- Front piece of a small camera drone: it holds two headlights and a forward-looking infrared sensor.
- Positions in mm: x to the tail, y from the centreline, z from the floor.
- Headlights at y ±23.5, z 41.3: a lens 14.4 across and 1.4 thick, its rim flush at x −60, on a reflector flange 14.4 across and 1.0 thick. The reflector's cup behind is 12.4 across.
- Sensor board: front face at x −40.3, holes at y ±10, z 43.5 for 1.7 screws from behind, whose tips reach x −44.7.
- Sensor hood: tube 5.0 across at y 0, z 43.5, with a 6.4 flange in front at x −50.5. Emitter sleeves with 1.5 mouths end at y ±5.7, x −49.5.
- Body shell behind: its edge is an arc of radius 157.1 in plan, at x −40.9 on the centreline. The nose carries on its section there: shoulders up to z 52.9 and out to y ±33.3, a dished field between them at z 49.7, and a deck whose underside is at z 32.5.
- A tilting camera below reaches up to z 29.3.
- It takes knocks in crashes.
- Yearly need: 200,000.

Lamps, sensor and screws all point along x, so I make the nose one ABS moulding that is drawn along x. The barrels grow from 16.6 mm round at the mouth to the shoulder's section at the rear, and the bridge between them deepens the same way, so a single core hollows them.

The walls are 1.0 mm. Each lens recess is 14.6 mm across, which leaves 0.1 mm a side for the lens and 1.0 mm of barrel round it, and flares at its mouth to lead the lens in. A step at x −57.6 carries the reflector's flange, with a 12.6 mm bore for its cup.

Two bosses, 9.2 mm long, run back from the bridge to the sensor board. The screws that hold the board therefore hold the nose too, and none shows in front. The holes for hood and emitters lie in the bridge's front wall, along the draw.

The model, in CadQuery:

```python
"""Nose."""

import math
import cadquery as cq

WALL = 1.0
BORE_DRAFT = 0.6
SHELL_SCREW = 1.7  # tapping screws for plastics
PILOT = {SHELL_SCREW: 1.3}
BOSS = {SHELL_SCREW: 3.6}
DECK_Z = 32.5
SEAM_X, SEAM_RADIUS, SEAM_GAP = -41, 157, 0.1  # the nose seam is an arc in plan
SCOOP_Z = 49.7
LAMP_X, LAMP_Y, LAMP_Z, LAMP_D, LENS_D = -60, 23.5, 41.3, 16.6, 14.6
BARREL_ROOT_X = -39
BARREL_ROOT = [(33.6, 33.8), (33.2, 47.2), (27.4, 53.5), (20.2, 53.7), (11, 47.9), (11.5, 37), (16.5, DECK_Z), (32.2, DECK_Z)]
BRIDGE_X, BRIDGE_Z, NOTCH_HALF = -50.5, (39.3, 47.5), 13.3
PORT_Z = 43.5
PORT_TUBE = 5.2
EMITTER_Y = 5.7
EMITTER_HOLE = 1.5
NOSE_SCREW_Y = 10
NOSE_LUG_X = -39.5
SENSOR_BOARD = (25, 12, 0.8)
LENS_THICK = 1.4
REFLECTOR_FLANGE = 1.0
REFLECTOR_MOUTH = 10.4


def slope(degrees):
    return math.tan(math.radians(degrees))


def polar(radius, degrees):
    return radius * math.cos(math.radians(degrees)), radius * math.sin(math.radians(degrees))


def block(corners, z0, z1, inset=0.0, at="XY"):
    """A prism from z0 to z1 through anticlockwise corners (x, y, radius), moved inward by inset."""
    points, bends = [cq.Vector(c[0], c[1], 0) for c in corners], []
    for k, corner in enumerate(corners):
        a, b = (points[k] - points[k - 1]).normalized(), (points[(k + 1) % len(points)] - points[k]).normalized()
        turn = math.atan2(a.cross(b).z, a.dot(b))
        inward = cq.Vector(-a.y - b.y, a.x + b.x, 0).normalized()
        tip = points[k] + inward * (inset / math.cos(turn / 2))
        radius = max(corner[2] - math.copysign(1, turn) * inset, 0.2) if corner[2] else 0
        reach = radius * abs(math.tan(turn / 2))
        bends.append((tip - a * reach, tip + inward * math.copysign(radius / math.cos(turn / 2) - radius, turn), tip + b * reach))
    start = bends[-1][2]
    path = cq.Workplane(at).workplane(offset=z0).moveTo(start.x, start.y)
    for last, bend in zip(bends[-1:] + bends, bends):
        if (bend[0] - last[2]).Length > 1e-4:
            path = path.lineTo(bend[0].x, bend[0].y)
        if (bend[2] - bend[0]).Length > 1e-4:
            path = path.threePointArc((bend[1].x, bend[1].y), (bend[2].x, bend[2].y))
    return path.close().extrude(z1 - z0)


def turned(profile, y, z):
    """A body of revolution about the line along x through y, z, from its corners (x, radius)."""
    return cq.Workplane("XY", origin=(0, y, z)).polyline(profile).close().revolve(360, (0, 0, 0), (1, 0, 0))


def pair(shape):
    """The shape and its mirror image on the craft's other side."""
    return shape.union(shape.mirror("XZ"))


def bend(a, corner, b, full=0.64):
    """A curve from a to b that rounds the corner; 0.64 is a circle's share on an octagon."""
    return cq.Edge.makeBezier([a, a + (corner - a) * full, b + (corner - b) * full, b])


def sunk(before, point, after, depth):
    """The corner of an anticlockwise section across x, moved in by a wall's depth."""
    a, b = (point - before).normalized(), (after - point).normalized()
    inward = cq.Vector(0, -a.z - b.z, a.y + b.y).normalized()
    return point + inward * (depth / math.sqrt((1 + a.dot(b)) / 2))


def ahead_of_seam(past=0.0):
    """All that lies ahead of the nose seam, and past it by so much."""
    plane = cq.Plane((SEAM_X - SEAM_RADIUS, 0, 10), (-1, 0, 0), (0, 0, 1))
    return cq.Workplane(plane).circle(SEAM_RADIUS + past).extrude(60)


def barrel(depth=0.0):
    """The right lamp barrel, from its round mouth to the shoulder's section."""
    mouth = [cq.Vector(LAMP_X, LAMP_Y + y, LAMP_Z + z) for y, z in (polar(LAMP_D / 2 / math.cos(math.pi / 8), 45 * k - 22.5) for k in range(8))]
    sections = []
    for points in (mouth, [cq.Vector(BARREL_ROOT_X, y, z) for y, z in BARREL_ROOT]):
        points = [sunk(points[k - 1], p, points[(k + 1) % 8], depth) for k, p in enumerate(points)]
        edges = [bend((points[k - 1] + p) * 0.5, p, (p + points[(k + 1) % 8]) * 0.5) for k, p in enumerate(points)]
        sections.append(cq.Wire.assembleEdges(edges))
    return cq.Workplane(obj=cq.Solid.makeLoft(sections, True))


def bridge(depth=0.0):
    """What joins the barrels: its hollow top runs up to the dished field, its underside down to the deck."""
    side = [(-57, BRIDGE_Z[0] + 0.4, 0), (BRIDGE_X + 0.5, BRIDGE_Z[0], 2), (SEAM_X - 3.5, DECK_Z + 0.1, 3), (-36, DECK_Z - 0.04, 0), (-36, 60, 0), (-57, 60, 0)]
    notch = [(-60, -19.5, 0), (BRIDGE_X, -NOTCH_HALF, 4), (BRIDGE_X, NOTCH_HALF, 4), (-60, 19.5, 0)]
    trough = [(-25, 3.8, 0), (-12, 0, 14), (12, 0, 14), (25, 3.8, 0), (25, 20, 0), (-25, 20, 0)]
    uphill = cq.Plane((BRIDGE_X, 0, BRIDGE_Z[1]), (0, 1, 0), (SEAM_X - BRIDGE_X, 0, SCOOP_Z - BRIDGE_Z[1]))
    part = (
        block(side, -19, 19, depth, "XZ")
        .cut(block(notch, 20, 65, -depth))
        .cut(block(trough, -20, 30, -depth, uphill))
    )
    if not depth:
        brow = part.edges().filter(
            lambda e: -56 < e.Center().x < BRIDGE_X + 0.1 and abs(e.Center().y) < 18.5 and e.BoundingBox().zmin > PORT_Z
        )
        part = brow.fillet(1.2)
    return part


def nose_room(depth):
    seat = LAMP_X + LENS_THICK + REFLECTOR_FLANGE + depth
    behind = cq.Workplane("XY", origin=(seat, 0, 20)).box(-30 - seat, 120, 40, centered=(False, True, False))
    return bridge(depth).union(pair(barrel(depth))).intersect(behind)


SENSOR_X = NOSE_LUG_X - SENSOR_BOARD[2]  # the face of the sensor's board

seat = LAMP_X + LENS_THICK + REFLECTOR_FLANGE
nose = bridge().union(pair(barrel())).cut(nose_room(WALL)).intersect(ahead_of_seam(-SEAM_GAP))

mouth = [(LAMP_X, 0), (LAMP_X, LENS_D / 2 + 0.2), (LAMP_X + 0.2, LENS_D / 2 + 0.05), (seat, LENS_D / 2),
         (seat, REFLECTOR_MOUTH / 2 + 1.1), (seat + 2, REFLECTOR_MOUTH / 2 + 1.1), (seat + 2, 0)]
nose = nose.cut(pair(turned(mouth, LAMP_Y, LAMP_Z)))

# screw bosses, which narrow toward the sensor's board by their draft
foot, r = BRIDGE_X + 0.5, (BOSS[SHELL_SCREW] + 0.2) / 2
boss = [(foot, 0), (foot, r), (SENSOR_X, r - (SENSOR_X - foot) * slope(BORE_DRAFT)), (SENSOR_X, 0)]
nose = nose.union(pair(turned(boss, NOSE_SCREW_Y, PORT_Z)))

# tapping screws' cored holes, with a lead-in
r = PILOT[SHELL_SCREW] / 2
pilot = [(SENSOR_X, 0), (SENSOR_X, r + 0.2), (SENSOR_X - 0.25, r + 0.03), (SENSOR_X - 6, r - 0.02), (SENSOR_X - 6, 0)]
nose = nose.cut(pair(turned(pilot, NOSE_SCREW_Y, PORT_Z)))

ports = (
    cq.Workplane("YZ", origin=(BRIDGE_X - 1, 0, PORT_Z))
    .circle(PORT_TUBE / 2)
    .pushPoints([(-EMITTER_Y, 0), (EMITTER_Y, 0)])
    .circle(EMITTER_HOLE / 2)
    .extrude(3)
)
nose = nose.cut(ports)

result = nose
```
